Two of a quadcopter's four rotors turn clockwise, seen from above, and this is their propeller. Datum: the rotor axis, with z = 0 at 32.5 mm above the body seam.
- Drive collar: 4.5 mm round with two flats 3.6 mm apart, widening 0.7° a side downward from its top at z = 1.4. The propeller rests on that top. A 1.4 mm screw with a 2.7 mm head enters it from above.
- Hub cap: pressed on after the screw, bore 4.4 mm and 2.4 mm deep, outside 7.4 mm.
- Motor tower: 10.8 mm across, 13.8 mm from the axis, top at z = −5.5.
- Next rotors: 152 mm and 156 mm away, with propellers of the same size.

Each gives 0.37 N in hover at 4,550 rpm and 0.56 N at 5,600 rpm; top speed, on a full cell, is 6,200 rpm. It will hit walls and people. 200,000 a year.

Low power in hover calls for a large disc, and the next rotor limits it. A diameter of 138 mm leaves 14 mm between the circles, which is room for a guard's hoop round each. Two blades keep it simple to mould and to pack.

The blade is widest near a third of the radius and set at 21.5° there, falling to about 12.5° at the tip. It thins from 1.2 mm at the widest point to about 0.9 mm, with edges 0.6 mm thick and rounded tip corners. The lowest edge reaches about z = −4.9, above the motor tower.

Polypropylene bends when it hits something, and injection moulding repeats the blade shape. A sleeve down to z = −7 gives the collar's flats a long grip, so the soft plastic is lightly loaded. The screw bears on a 1.0 mm floor and only holds the propeller down. Its head sits inside a 4.6 mm stub, on which the cap grips by 0.2 mm. Both blades and the hub are alike on both sides of the axis, which keeps it in balance.

Bending does not make the bare propeller safe for people: at 6,200 rpm its tips run at 45 m/s (649 rad/s × 0.069 m), and can cut skin or injure an eye. So a guard is asked of the arms' designer, to fit the three seats and two catches on each arm's pod: a hoop 144 mm across inside, level with the tips, which clears them by 3 mm and keeps hands and faces at the side away from them. It is at most 148 mm across outside, which leaves 4 mm to the next hoop, and reaches from z = −2 to 4, since lift bends the tips up. Each guard may weigh 4.4 g: in hover the four rotors carry 151 g (4 × 0.37 N), and the craft weighs 133 g without guards. The model doesn't have these guards yet, and the craft isn't to be sold without them. Fingers can still reach the blades from above and below, so the pack must warn of that.

CAD program (build123d, mm):

```python
"""Propeller A."""

import math
from bisect import bisect
from build123d import *

DRAFT = 0.7  # degrees, on posts, ribs and wells
SLIP = 0.05
SMALL_SCREW = (1.4, 5)
CLEARANCE = 0.2
COLLAR_D, COLLAR_FLATS, COLLAR_TOP = 4.5, 3.6, 33.9  # the collar drives the propeller by two flats and takes its screw
PROP_Z, PROP_R, TIP_R = 32.5, 69, 2.5  # the hoop of the arm's guard, still to be drawn, is to be 144 across inside and clear the tips by 3
BLADE = [(0, -3.9, 3.6, 4, 1.6), (10, -6.6, 6.6, 16, 1.4), (15, -8.3, 8.7, 19, 1.3), (21.5, -9.7, 11.9, 21.5, 1.2), (30, -8.6, 10.5, 20, 1.1),
         (45, -7.1, 8.4, 16.5, 1.0), (72, -5.1, 4.9, 12, 0.85)]  # radius, leading edge, trailing edge
BLADE_STEP, BLADE_EDGE, CAMBER = 3, 0.6, 0.05
HUB_R = 5.6
HUB_H = 3
HUB_TOP = 2.4
DOME_R = 3.7
SLEEVE_D, SLEEVE_L = 6.2, 7
STUB_D = 4.6
STUB_BORE = 3
STUB_H = 2.4
ON_FLOOR = (Align.CENTER, Align.CENTER, Align.MIN)


def tan(degrees):
    return math.tan(math.radians(degrees))


def level(z):
    return Plane.XY.offset(z)


def blend(first, second, share):
    return [tuple(a + (b - a) * share for a, b in zip(p, q)) for p, q in zip(first, second)]


def outline(corners, inset=0.0, plane=Plane.XY):
    """The face inside an anticlockwise plan whose sides are moved in by inset."""
    points = [Vector(x, y) for x, y, _ in corners]
    ways = [(b - a).normalized() for a, b in zip(points, points[1:] + points[:1])]
    rounds = []
    for k, (point, corner) in enumerate(zip(points, corners)):
        before, after = ways[k - 1], ways[k]
        turn = math.atan2(before.cross(after).Z, before.dot(after))
        point += Vector(0, 0, 1).cross(before + after) * (inset / (1 + before.dot(after)))
        radius = corner[2] and max(corner[2] - inset * math.copysign(1, turn), 0.3)
        reach, sag = radius * math.tan(abs(turn) / 2), radius * (1 / math.cos(turn / 2) - 1)
        rounds.append((point - before * reach, point + (after - before).normalized() * sag, point + after * reach))
    edges = []
    for (start, middle, end), following in zip(rounds, rounds[1:] + rounds[:1]):
        if (end - start).length > 1e-6:
            edges.append(Edge.make_three_point_arc(start, middle, end))
        if (following[0] - end).length > 1e-6:
            edges.append(Edge.make_line(end, following[0]))
    return plane * Face(Wire(edges))


def lofted(sections, ruled=False):
    return Solid.make_loft([face.outer_wire() for face in sections], ruled)


def post(x, y, root, tip, d, draft=DRAFT):
    """A round post, or the pin that cores a well: d across at its tip and wider toward its root."""
    plane = Plane((x, y, root), z_dir=(0, 0, tip - root))
    return Solid.make_cone(d / 2 + abs(tip - root) * tan(draft), d / 2, abs(tip - root), plane)


def rib(x, y, root, tip, length, width, draft=DRAFT):
    """A rib, or the blade that cores a slot: length along x and width along y at its tip."""
    plan = [(x + sx * length / 2, y + sy * width / 2, 0) for sx, sy in ((1, -1), (1, 1), (-1, 1), (-1, -1))]
    return lofted([outline(plan, -abs(tip - root) * tan(draft), level(root)), outline(plan, 0, level(tip))], ruled=True)


def flatted(root, tip, grow=0.0):
    """The collar's outside: round, with two flats."""
    return post(0, 0, root, tip, COLLAR_D + grow) & rib(0, 0, root, tip, 2 * COLLAR_D, COLLAR_FLATS + grow)


def blade_line(r):
    """Leading edge, middle and trailing edge of a clockwise blade's camber line at the radius r, and its thickness there."""
    k = min(bisect([row[0] for row in BLADE], r), len(BLADE) - 1)
    (_, lead, trail, angle, thickness), = blend([BLADE[k - 1]], [BLADE[k]], (r - BLADE[k - 1][0]) / (BLADE[k][0] - BLADE[k - 1][0]))
    middle = (lead + trail) / 2
    return [Vector(r, y, rise - y * tan(angle)) for y, rise in ((lead, 0), (middle, CAMBER * (trail - lead)), (trail, 0))], thickness


BLADE_STATIONS = range(BLADE_STEP, BLADE[-1][0] + 1, BLADE_STEP)
handed = -1

sections = []
for r in BLADE_STATIONS:
    (lead, middle, trail), thickness = blade_line(r)
    edge, half = Vector(0, 0, BLADE_EDGE / 2), Vector(0, 0, thickness / 2)
    sections.append(Face(Wire([Edge.make_three_point_arc(lead + edge, middle + half, trail + edge), Edge.make_line(trail + edge, trail - edge),
                               Edge.make_three_point_arc(trail - edge, middle - half, lead - edge), Edge.make_line(lead - edge, lead + edge)])))
(lead, _, trail), _ = blade_line(PROP_R)
with BuildPart() as blade:
    loft(sections)
    tip = [(0, -20, 0), (PROP_R - 6, lead.Y - 1, 0), (PROP_R, lead.Y + 0.3, TIP_R), (PROP_R, trail.Y - 0.3, TIP_R), (PROP_R - 6, trail.Y + 1.2, 0), (0, 20, 0)]
    extrude(outline(tip), amount=10, both=True, mode=Mode.INTERSECT)
with BuildPart() as propeller:
    with BuildSketch(Plane.XZ):
        with BuildLine():
            Polyline((DOME_R, HUB_TOP), (0, HUB_TOP), (0, -HUB_H / 2), (HUB_R, -HUB_H / 2), (HUB_R, HUB_H / 2))
            ThreePointArc((HUB_R, HUB_H / 2), (HUB_R - 0.7, HUB_TOP - 0.25), (DOME_R, HUB_TOP))
        make_face()
    revolve(axis=Axis.Z)
    add([blade.part, Rot(0, 0, 180) * blade.part])
    add(post(0, 0, -HUB_H, HUB_H / 2 - 0.3, 2 * (HUB_R - 1.2), 2), mode=Mode.SUBTRACT)
    add(post(0, 0, HUB_H / 2, -SLEEVE_L, SLEEVE_D))
    # the socket for the collar, the screw's hole and the stub for the cap; all are alike on both sides of the axis, so that the propeller is in balance
    add([flatted(-SLEEVE_L, COLLAR_TOP - PROP_Z, SLIP), post(0, 0, -SLEEVE_L, 1 - SLEEVE_L, COLLAR_FLATS, 35)], mode=Mode.SUBTRACT)
    with Locations((0, 0, HUB_TOP)):
        Cylinder(STUB_D / 2, STUB_H, align=ON_FLOOR)
    chamfer(propeller.edges().filter_by(GeomType.CIRCLE).filter_by_position(Axis.Z, HUB_TOP + STUB_H - 0.01, HUB_TOP + STUB_H + 0.01), 0.2)
    with Locations((0, 0, HUB_TOP + STUB_H)):
        CounterBoreHole((SMALL_SCREW[0] + CLEARANCE) / 2, STUB_BORE / 2, STUB_H, STUB_H + HUB_TOP)
    if handed > 0:
        mirror(about=Plane.YZ, mode=Mode.REPLACE)

result = propeller.part
```
